A small sensor watches the floor ahead of a robot for stairs. It looks out through a narrow slit, so its aim matters, and we must be able to shift it when the robot is set up.

The sensor is 24 wide, 16 high and 13 deep, with two ears for M3 screws 32 apart. Datum is the point on the deck's upper face straight above the centre of the sensor's mounting face, which lies 14 below it. The beam points forward and 24 degrees down.

The deck is 4 mm plate. It has an opening 50 wide, from 22 ahead of the datum to 10 behind it, and two M3 threads 21 behind the datum and 12 to each side. The sensor must slide 3 mm forward and back from its nominal place. Screws are reached from above and from the front only.

The load is the sensor's 5 g and its cable. Indoors; 600 a year.

A foot on the deck and a leaf through the opening are enough, so it is a strip of 2 mm steel with one bend. Laser-cut, bent and zinc plated, it costs little at this number and is far stiffer than 5 g asks.

The leaf leans 24 degrees from upright, which sets the beam without any adjustment of angle. The strip therefore turns through 114 degrees at the bend. It is 44 wide, 3 clear of the opening on each side. Its lower end reaches about 5 behind the datum, so it still clears the opening's rear edge when pushed back by 3.

In the foot, two slots allow 3 mm each way. At 24 degrees that moves the beam 3 x tan 24 = 1.3 mm up or down in the slit. The sensor's screws enter from the front, and nobody reaches behind the leaf, so its two 4.2 holes take M3 clinch nuts.

The model, in CadQuery:

```python
"""Cliff bracket."""

import math
import cadquery as cq

SIDES = (1, -1)  # the strip's two faces, either side of its middle line
CLEAR = {3: 3.4, 4: 4.5, 5: 5.5, 6: 6.6, 8: 9}  # clearance holes, ISO 273 medium
SHEET = 2  # thickness of the strip
BEND_R = 2
CLINCH = {3: (4.2, 6.3, 1.5), 4: (5.4, 7.9, 2)}


def cos(degrees):
    return math.cos(math.radians(degrees))


def pair(x, y=0):
    return [(x, y), (-x, y)]


CLIFF_SENSOR = (24, 16, 13)
CLIFF_SCREW = 16
CLIFF_HANG = 14
CLIFF_DIP = 24
CLIFF_BRACKET_W, CLIFF_FOOT, CLIFF_FOOT_SCREWS, CLIFF_SLIDE = 44, 30, pair(12, 21), 3


def strip(points):
    """The section of a bent strip whose middle line has its corners at the points."""
    start, corner, end = [cq.Vector(point) for point in points]
    ways = [(corner - start).normalized(), (end - corner).normalized()]
    across = [cq.Vector(-way.y, way.x) * (SHEET / 2) for way in ways]
    setback = (BEND_R + SHEET / 2) * math.tan(ways[0].getAngle(ways[1]) / 2)
    middle = [
        (start, across[0]),
        (corner - ways[0] * setback, across[0]),
        (corner + ways[1] * setback, across[1]),
        (end, across[1]),
    ]
    inner, outer = [[(p + a * side).toTuple()[:2] for p, a in middle] for side in SIDES]
    return (
        cq.Workplane("YZ")
        .moveTo(*inner[0])
        .lineTo(*inner[1])
        .tangentArcPoint(inner[2], relative=False)
        .lineTo(*inner[3])
        .lineTo(*outer[3])
        .lineTo(*outer[2])
        .tangentArcPoint(outer[1], relative=False)
        .lineTo(*outer[0])
        .close()
    )


CLIFF_SEAT = cq.Location((0, 0, -CLIFF_HANG), (90 + CLIFF_DIP, 0, 0))  # on its bracket; z is the beam

leaf = cq.Plane(CLIFF_SEAT * cq.Location((0, 0, -SHEET / 2)))
heel = leaf.origin + leaf.yDir * ((SHEET / 2 - leaf.origin.z) / cos(CLIFF_DIP))
toe = leaf.origin - leaf.yDir * (CLIFF_SENSOR[1] / 2)

slots = (
    cq.Workplane("XY")
    .pushPoints(CLIFF_FOOT_SCREWS)
    .slot2D(2 * CLIFF_SLIDE + CLEAR[3], CLEAR[3], 90)
    .extrude(SHEET)
)
holes = (
    cq.Workplane(leaf)
    .pushPoints(pair(CLIFF_SCREW))
    .circle(CLINCH[3][0] / 2)
    .extrude(SHEET, both=True)
)
bracket = (
    strip([(CLIFF_FOOT, SHEET / 2), (heel.y, heel.z), (toe.y, toe.z)])
    .extrude(CLIFF_BRACKET_W / 2, both=True)
    .cut(slots)
    .cut(holes)
)

result = bracket
```
